- Carries a satellite antenna above a small surface craft and houses a 2.4 GHz rod antenna, which must radiate through it.
- Foot: a socket 29.66 mm across and 21 mm deep. Head: the same bore, 16 mm deep. Their floors are 265 mm apart.
- The head has a 1.5 mm O-ring 4 to 6 mm below its socket's floor. Four M3 screws, 12 mm below that floor and 90° apart, reach in to 13.5 mm from the axis.
- Inside run the rod, 10 mm thick, on the axis, and a 4 mm cable centred 7.8 mm off it.
- On top: 0.65 kg, centred about 300 mm above the foot's rim. Allow five times its weight, sideways.
- Spray and sun outside; the inside is open to a dry hull. Three a year.

Metal would screen the rod antenna, so the mast is acrylic tube, 30 mm outside and 24 mm bore. The cable's outer edge runs at 9.8 mm radius, 2.2 mm inside the wall.

The ends are turned to 29.5 mm: 21.5 mm long at the foot, where the mast is glued, and 16.5 mm at the head, where the O-ring needs a true surface.

At the foot the load is 0.65 × 9.81 × 5 × 300 = 9,600 N·mm. Over the turned section's 1,416 mm³ that is 7 MPa, low for acrylic.

The head's screws sit on the wet side of the O-ring, so a through hole would leak. Four blind dimples, 3.2 mm across and 1.75 mm deep, take their tips instead. The tips go in 1.25 mm, and 1 mm of wall remains behind each dimple.

The part in CadQuery (millimetres):

```python
"""Mast."""

import cadquery as cq

EDGE = 0.5  # lead-in on the outside of the turned ends
FOOT_H = 27
FOOT_FLOOR = 6
MAST_R = 15
MAST_BORE_R = 12
MAST_LEN = 265
TUBE_SKIM = 0.25
DIMPLE_D = 3.2
DIMPLE_DEEP = 1.75
MAST_SEAT_R, SOCKET_DEEP = MAST_R - TUBE_SKIM, FOOT_H - FOOT_FLOOR
COAX_ANGLE = 30
HEAD_SOCKET = 16
HEAD_SCREWS = range(COAX_ANGLE, 360, 90)
HEAD_SCREW_UP = 4


def seat_of(r, socket):
    """A tube's turned end, as (radius, distance from the end)."""
    seat_r = r - TUBE_SKIM
    return [(seat_r - EDGE, 0), (seat_r, 3 * EDGE), (seat_r, socket + EDGE), (r, socket + 4 * EDGE)]


def seated_tube(r, bore_r, length, top_socket):
    top = [(x, length - z) for x, z in reversed(seat_of(r, top_socket))]
    return (
        cq.Workplane("XZ")
        .polyline([(bore_r, 0), *seat_of(r, SOCKET_DEEP), *top, (bore_r, length)])
        .close()
        .revolve(360, (0, 0, 0), (0, 1, 0))
    )


mast = seated_tube(MAST_R, MAST_BORE_R, MAST_LEN, HEAD_SOCKET)

# blind, for the tips of the head's screws
dimple = (
    cq.Workplane("YZ", origin=(MAST_SEAT_R - DIMPLE_DEEP, 0, MAST_LEN - HEAD_SOCKET + HEAD_SCREW_UP))
    .circle(DIMPLE_D / 2)
    .extrude(DIMPLE_DEEP + TUBE_SKIM)
)
for a in HEAD_SCREWS:
    mast = mast.cut(dimple.rotate((0, 0, 0), (0, 0, 1), a - COAX_ANGLE))

result = mast
```
